In the fork of a robot's lever, a 40 mm pin carries a spherical bearing, and one M12 screw of class 12.9 clamps the bearing's inner ring along the pin. On one side the ring meets the pin's shoulder. On the other side a gap to the fork has to be bridged.

- Distances are from the bearing's middle.
- The inner ring's end face is at 14 mm. It is a flat ring from 40 to 45 mm in diameter.
- The fork's faced pad is at 22 mm and is 48 mm across.
- The eye round the bearing swivels. It reaches out to 20 mm and has a 56 mm bore there.
- The screw pulls with up to 60 kN.
- One for each robot, 300 a year.

The gap is 22 - 14 = 8 mm, and that is the length. The ring must carry the screw's whole pull, so it is steel C45, turned and parted from tube, then faced to length and blackened.

The outside is 46 mm: just enough to cover the bearing's 45 mm end face, and still 5 mm clear of the swivelling eye all round. The bore is 40.2 mm, so it slips over the pin and leaves the centring to the bearing.

A 0.5 mm chamfer at the bearing's end leaves a contact from 41.2 to 45 mm, or 257 mm². At 60 kN that is 233 MPa, which C45 bears.

The part in OpenSCAD (millimetres):

```openscad
// Eye spacer. z = 0 is its end on the fork's pad, 22 mm from the bearing's middle, and z runs toward the bearing.

$fn = 96;

GE40 = [40, 62, 28];  // bore, outside diameter, width
FORK_PAD = [24, 22];
ROD_PIN_D = 40;
ROD_PIN_STEPS = [46, 50];

EYE_HALF = GE40[2] / 2;
EYE_SPACER = FORK_PAD[1] - EYE_HALF;
EYE_SPACER_BORE_R = ROD_PIN_D / 2 + 0.1;
EYE_SPACER_CHAMFER = 0.5;

module spacer() {
    rotate_extrude()
        polygon([
            [EYE_SPACER_BORE_R, 0],
            [ROD_PIN_STEPS[0] / 2, 0],
            [ROD_PIN_STEPS[0] / 2, EYE_SPACER],
            [EYE_SPACER_BORE_R + EYE_SPACER_CHAMFER, EYE_SPACER],
            [EYE_SPACER_BORE_R, EYE_SPACER - EYE_SPACER_CHAMFER]
        ]);
}

spacer();
```
